A telescopic robot column needs a fixed cover over its lowest part, to keep hands and dirt out while a wider cover slides up and down outside it. Measured up from the shoulder of the cast foot on which it stands, a spigot 24 mm high and 246.6 x 168.6 mm with R46.3 corners locates it, with M5 threads at x ±58, z 12 in front and back, and its outside continues the foot's 250 x 172 mm with R48 corners; the sliding cover is 255 x 177 mm inside, its lower edge travels from z 90 to 590 with felt strips up to 20 mm above that edge, and its lid comes down to z 622. Chain parts inside reach 117 mm to each side of the middle, the cover bears only the felt's light pressure, and 100 are made a year.

A light tube with an even outside is wanted, since felt slides on it. It is laser-cut from 1.5 mm 5052-H32 sheet, rolled to the rounded rectangle, welded along one seam and powder-coated. In aluminium it weighs about 1.9 kg; steel of that thickness would come to 5.5.

The outside follows the foot, 250 x 172 mm. The wall leaves 247 x 169 inside, 0.2 mm a side over the spigot and at least 3 to the corners of the chain parts. Outside, the sliding cover keeps 2.5 mm all round, so the weld has to be dressed flat.

The height has a narrow window. At the top of the stroke the felt reaches z 610 and must still find the cover; at the bottom the lid comes to 622. At 618 mm the cover keeps 8 mm of the one and 4 of the other.

Four 5.5 mm holes near the lower edge take the screws into the spigot.

CAD program (build123d, mm):

```python
"""Lower cover."""

from build123d import *

CLEARANCE = {2.5: 2.9, 3: 3.4, 4: 4.5, 5: 5.5, 6: 6.6, 8: 9}
FOOT_Z = 412
COVER_T, COVER_STEP, LOWER_SECTION = 1.5, 4, (250, 172, 48)  # each tube's weld is dressed flat on a sizing mandrel
LOWER_TOP = 1030
COVER_SCREW_X = 58
COVER_SCREW_EDGE = 12


def rods(points, d, start, end, at=Plane.XY, mode=Mode.ADD):
    with BuildSketch(at.offset(start)) as circles:
        with Locations(*points):
            Circle(d / 2)
    extrude(circles.sketch, end - start, dir=at.z_dir, mode=mode)


def holes(points, d, start, end, at=Plane.XY):
    rods(points, d, start, end, at, Mode.SUBTRACT)


def pad(length, width, start, end, centre=(0, 0), r=0, at=Plane.XY, mode=Mode.ADD):
    """A rectangle with corners of radius r, extruded; r of half its smaller side makes it a slot."""
    with BuildSketch(at.offset(start)) as shape:
        with Locations(centre):
            if r >= min(length, width) / 2:
                SlotOverall(max(length, width), min(length, width), rotation=90 * (width > length))
            elif r:
                RectangleRounded(length, width, r)
            else:
                Rectangle(length, width)
    extrude(shape.sketch, end - start, dir=at.z_dir, mode=mode)


CUT = Mode.SUBTRACT
FAR = 1000
FRONT = Plane.XZ  # x and z, with its normal toward -y


def cover_section(stage, less=0):
    """Width, depth and corner of the lower (0), middle (1) or top (2) cover."""
    grow = stage * COVER_STEP - less
    return LOWER_SECTION[0] + 2 * grow, LOWER_SECTION[1] + 2 * grow, LOWER_SECTION[2] + grow


stage = 0
length = LOWER_TOP - FOOT_Z
screws_at = COVER_SCREW_EDGE

with BuildPart() as cover:
    for less, mode in ((0, Mode.ADD), (COVER_T, CUT)):
        width, depth, corner = cover_section(stage, less)
        pad(width, depth, 0, length, r=corner, mode=mode)
    if screws_at:
        holes([(x, screws_at) for x in (COVER_SCREW_X, -COVER_SCREW_X)], CLEARANCE[5], -FAR, FAR, FRONT)

result = cover.part
```
